This end block of a robot's inner arm holds the elbow's upright axis, with rubber stops just past ±125°. From that axis and the arm's centre height, its neighbours are a 100 mm square, 9 mm thick flange 86 mm behind (50 mm centring bore, four M10 at ±25 mm across and ±24 mm high, two 10 mm dowels at ±35 mm high), and behind it the beam, whose own 50 mm seat, 5 mm deep, takes the end of the centring spigot; a gear hub on top at +66 mm (58 mm boss, 20 mm spigot, eight M8 threads on 42 mm, a 92 mm flange from +68.5 mm up); a 60 mm bearing cup from below, its flange at -77 mm with four M4 on 72 mm; and between them a swinging link, 80 mm high and 50 mm wide. A 110 mm gear case turns above +86 mm, the screw heads under it above +82 mm, a keel down to +72 mm lands on the stops (pads 28 mm long, 36 mm high and 10 mm thick, centred 69 mm behind the axis with their tops at +90 mm, each on two M4 16 mm apart at +62 mm), the rest clears +92 mm; the tool pushes up with 3,100 N at 350 mm; 25 a year.

The push makes a couple of 3,100 x 0.35 = 1,085 N m, which pushes the two jaws in opposite directions. I mill the fork from one billet of 6061-T6. The hub's 20 mm bore and the cup's 60 mm seat can then be cut in one clamping and stay in line.

The gap is 82 mm, 1 mm clear above and below the link. Its back is a wedge with 45° flanks, blunted 42 mm from the axis, so the link can fold past either side. The upper jaw is 27 mm thick and the lower 36 mm. The M8 heads are sunk 12 mm into the upper jaw, out of the link's way.

A 38 mm wide rib behind the upper jaw carries it under load. From 56 mm behind the axis, 1 mm clear of the gear case, it rises to +90 mm. Its two sides have M4 threads for the stop pads. The roots have 4 mm fillets.

The part in build123d (millimetres):

```python
"""Elbow fork."""

import math
from build123d import *

LINK = 350
ELBOW_X = -LINK
ARM_Z = 416  # centre line of the inner arm
PITCH = {3: 0.5, 4: 0.7, 5: 0.8, 6: 1, 8: 1.25, 10: 1.5, 16: 1.5}
TAP_DRILL = {3: 2.5, 4: 3.3, 5: 4.2, 6: 5, 8: 6.8, 10: 8.5, 16: 14.5}
CLEARANCE = {3: 3.4, 4: 4.5, 5: 5.5, 6: 6.6, 8: 9, 10: 11}
COUNTERBORE = {4: 8, 5: 9.5, 6: 11, 8: 14, 10: 18}
DRILL_POINT = 140
DOWEL_D, HEAVY_DOWEL_D = 6, 10
DOWEL_TIGHT, HEAVY_DOWEL_TIGHT = 5.98, 9.97  # undersize reamers, for dowels that only their fit keeps in
DOWEL_DRILL = {DOWEL_TIGHT: 5.85, DOWEL_D: 5.85, HEAVY_DOWEL_TIGHT: 9.85, HEAVY_DOWEL_D: 9.85}
DOWEL_DEPTH = {DOWEL_TIGHT: 11, DOWEL_D: 11, HEAVY_DOWEL_TIGHT: 16, HEAVY_DOWEL_D: 16}
PILOT_PLAY = 0.03
LEAD_IN = 0.5
GEAR_BOSS = 58
GEAR_BORE = 20
OUTPUT_PCD = 42
HAT_D = 110
CUP_D = 60
CUP_PCD = 72
FORK_W, JAW_PLAY, ROOT_R = 100, 1, 3
ARM_H = 100
ARM_L = 110
BEAM_FLANGE_T = 9
BEAM_SEAT = 50
BEAM_SPIGOT = 4
TIE_L = 180
TIE_GRIP = 15
ELBOW_REAR, ELBOW_VEE, ELBOW_VEE_ANGLE, ELBOW_BLUNT, ELBOW_ROOT_R = 86, 32, 45, 42, 4
ELBOW_LOW_Z, ELBOW_TOP_Z = 339, 484
CHIN_L, CHIN_CORNER, CHIN_R = 86, 23, 15
BROW_REAR, BROW_R = 39, 12
BOSS_SUNK = 2
STOP_X = 69
STOP_W = 38
STOP_TOP = 506
PAD_H = 36
RIB_H = 80
KEEL_BORE = HAT_D + 2
UP, DOWN, FRONT, REAR, NEAR, FAR = (0, 0, 1), (0, 0, -1), (-1, 0, 0), (1, 0, 0), (0, -1, 0), (0, 1, 0)


def polar(radius, angle, x=0):
    return x + radius * math.cos(math.radians(angle)), radius * math.sin(math.radians(angle))


def circle_of(count, pitch_circle, start=0, x=0):
    return [polar(pitch_circle / 2, start + 360 * k / count, x) for k in range(count)]


def pairs(y, *heights):
    """(y, z) on a cross face, left and right at each height."""
    return [(side * y, z) for z in heights for side in (-1, 1)]


BEAM_DOWELS = [(0, ARM_Z + z) for z in (-35, 35)]
OUTPUT_SCREWS = circle_of(8, OUTPUT_PCD)
CUP_SCREWS = circle_of(4, CUP_PCD, 45)
OUTPUT_SUNK = 12
TIE_SCREWS = pairs(25, ARM_Z - 24, ARM_Z + 24)
TIE_SEAT_X = -ARM_L + TIE_GRIP - TIE_L
PAD_SCREWS = pairs(8, 8 - PAD_H / 2)
ELBOW_AT = (ELBOW_X, 0, ARM_Z)


def on(way, level, points, origin=(0, 0, 0)):
    """Places on the face that looks along way; points hold the other two coordinates."""
    k = [abs(c) for c in way].index(1)
    across = REAR if k else FAR
    return [Plane(Vector(*p[:k], level, *p[k:]) - Vector(origin), across, way).location for p in points]


def hole(places, *steps):
    """Cuts a round hole, given as (diameter, depth) from its mouth inward."""
    outline = [(0, 0, 0), *[(d / 2, 0, -depth) for d, depth in steps]]
    if steps[-1][0]:
        outline.append((0, 0, -steps[-1][1]))
    with Locations(*places):
        add(Solid.revolve(Face(Wire.make_polygon(outline)), 360, Axis.Z), mode=Mode.SUBTRACT)


def point_of(d):
    return d / 2 / math.tan(math.radians(DRILL_POINT / 2))


def drill(places, d, depth):
    hole(places, (d, 0), (d, depth))


def seat(places, d, depth):
    """A bore with a lead-in."""
    hole(places, (d + 2 * LEAD_IN, 0), (d, LEAD_IN), (d, depth))


def counterbore(places, size, sunk, depth):
    hole(places, (COUNTERBORE[size], 0), (COUNTERBORE[size], sunk), (CLEARANCE[size], sunk), (CLEARANCE[size], depth))


def tap(places, size, grip):
    """A blind thread for a screw that enters by grip."""
    thread, drilled, core = grip + 2 * PITCH[size], grip + 4 * PITCH[size], TAP_DRILL[size]
    hole(places, (size, 0), (size, thread), (core, thread), (core, drilled), (0, drilled + point_of(core)))


def dowel_hole(places, d=DOWEL_D):
    core, reamed = DOWEL_DRILL[d], DOWEL_DEPTH[d]
    hole(places, (d, 0), (d, reamed), (core, reamed), (core, reamed + 1), (0, reamed + 1 + point_of(core)))


def turned(*outline, chamfers=()):
    """A half section of (diameter, z) corners, to revolve about z; chamfers lists the corners with a lead-in."""
    with BuildSketch(Plane.XZ) as half:
        Polygon(*[(d / 2, z) for d, z in outline], align=None)
        if chamfers:
            marked = [Vector(outline[k][0] / 2, outline[k][1]) for k in chamfers]
            chamfer([v for v in half.vertices() if any((Vector(v) - m).length < 1e-6 for m in marked)], LEAD_IN)
    return half.sketch


def fork_gap(height, stop, angle, root=ROOT_R):
    """Outlines the room between a fork's jaws, back to two faces that stand stop from the axis."""
    for side in (-1, 1):
        face = Plane.XY.rotated((0, 0, side * angle))
        with BuildSketch(Plane(face.origin, face.x_dir, -face.y_dir)) as gap:
            with Locations((stop, 0)):
                RectangleRounded(2 * FORK_W, height, root, align=(Align.MAX, Align.CENTER))
        yield gap.sketch


def within(places, pattern):
    return [place * spot for place in places for spot in pattern]


def flanks(half_width, points):
    return on(NEAR, -half_width, points) + on(FAR, half_width, points)


def beam_spigot(length):
    d = BEAM_SEAT - PILOT_PLAY
    with BuildPart() as spigot:
        revolve(turned((0, 0), (d, 0), (d, length), (0, length), chamfers=(2,)), Axis.Z)
    return spigot.part


ELBOW_STOP = ELBOW_VEE * math.cos(math.radians(ELBOW_VEE_ANGLE))


def pad_places(proud):
    """The middles of the two pads on the elbow fork's stop, proud of its flanks; the upper edges are flush."""
    return [place * Rot(Z=turn) for place, turn in zip(flanks(STOP_W / 2 + proud, [(STOP_X, STOP_TOP - ARM_Z - PAD_H / 2)]), (0, 180))]


low, top, half, gap = ELBOW_LOW_Z - ARM_Z, ELBOW_TOP_Z - ARM_Z, FORK_W / 2, RIB_H / 2 + JAW_PLAY
stop_front, stop_top = KEEL_BORE / 2, STOP_TOP - ARM_Z
with BuildPart() as fork:
    with BuildSketch(Plane.XZ) as flank:
        Polygon((-half, low), (CHIN_L / 2, low), (CHIN_L / 2, -ARM_H / 2), (ELBOW_REAR, -ARM_H / 2), (ELBOW_REAR, ARM_H / 2),
                (BROW_REAR, ARM_H / 2), (BROW_REAR, top), (-half, top), align=None)
        fillet(flank.vertices().sort_by_distance((CHIN_L / 2, -ARM_H / 2, 0))[0], CHIN_R)
        fillet(flank.vertices().sort_by_distance((BROW_REAR, ARM_H / 2, 0))[0], BROW_R)
    extrude(amount=half, both=True)
    with BuildSketch(Plane.XZ) as rib:  # with the stop
        Polygon((0, 0), (ELBOW_REAR, 0), (ELBOW_REAR, stop_top), (stop_front, stop_top), (stop_front, top), (0, top), align=None)
        fillet(rib.vertices().sort_by_distance((stop_front, top, 0))[0], BROW_R)
    extrude(amount=STOP_W / 2, both=True)
    fillet([e for e in fork.edges() if math.isclose(abs(e.center().Y), STOP_W / 2) and e.bounding_box().max.Z < top + 1e-3 and e.center().Z < top - 1], ELBOW_ROOT_R)
    with BuildSketch():  # round nose of the upper jaw
        Rectangle(FORK_W, 2 * FORK_W, align=(Align.MAX, Align.CENTER))
        Circle(half, mode=Mode.SUBTRACT)
    extrude(amount=top, mode=Mode.SUBTRACT)
    with BuildSketch():  # chamfered nose of the lower jaw
        Rectangle(FORK_W, 2 * FORK_W, align=(Align.MAX, Align.CENTER))
        side = [(0, half), (CHIN_CORNER - CHIN_L / 2, half), (-CHIN_L / 2, half - CHIN_CORNER)]
        Polygon(*side, *[(x, -y) for x, y in reversed(side)], align=None, mode=Mode.SUBTRACT)
    extrude(amount=low, mode=Mode.SUBTRACT)
    for room in (*fork_gap(2 * gap, ELBOW_STOP, ELBOW_VEE_ANGLE, ELBOW_ROOT_R), next(fork_gap(2 * gap, ELBOW_BLUNT, 0, ELBOW_ROOT_R))):
        extrude(room, FORK_W, both=True, mode=Mode.SUBTRACT)
    with Locations(*on(REAR, ELBOW_REAR, [(0, 0)])):
        add(beam_spigot(BEAM_FLANGE_T + BEAM_SPIGOT))
    counterbore(on(FRONT, ELBOW_X, TIE_SCREWS, ELBOW_AT), 10, TIE_SEAT_X - ELBOW_X, ELBOW_REAR)
    dowel_hole(on(REAR, ELBOW_X + ELBOW_REAR, BEAM_DOWELS, ELBOW_AT), HEAVY_DOWEL_D)
    drill(on(UP, top, [(0, 0)]), GEAR_BOSS + 1, BOSS_SUNK)
    seat(on(UP, top - BOSS_SUNK, [(0, 0)]), GEAR_BORE, top - BOSS_SUNK - gap + ROOT_R)  # for the hub's spigot, in line with the cup's seat
    tap(within(pad_places(0), on(UP, 0, PAD_SCREWS)), 4, 5)
    counterbore(on(DOWN, gap - ROOT_R, OUTPUT_SCREWS), 8, OUTPUT_SUNK + ROOT_R, top - gap + ROOT_R)
    seat(on(DOWN, low, [(0, 0)]), CUP_D, ROOT_R - gap - low)
    tap(on(DOWN, low, CUP_SCREWS), 4, 7)

result = fork.part
```
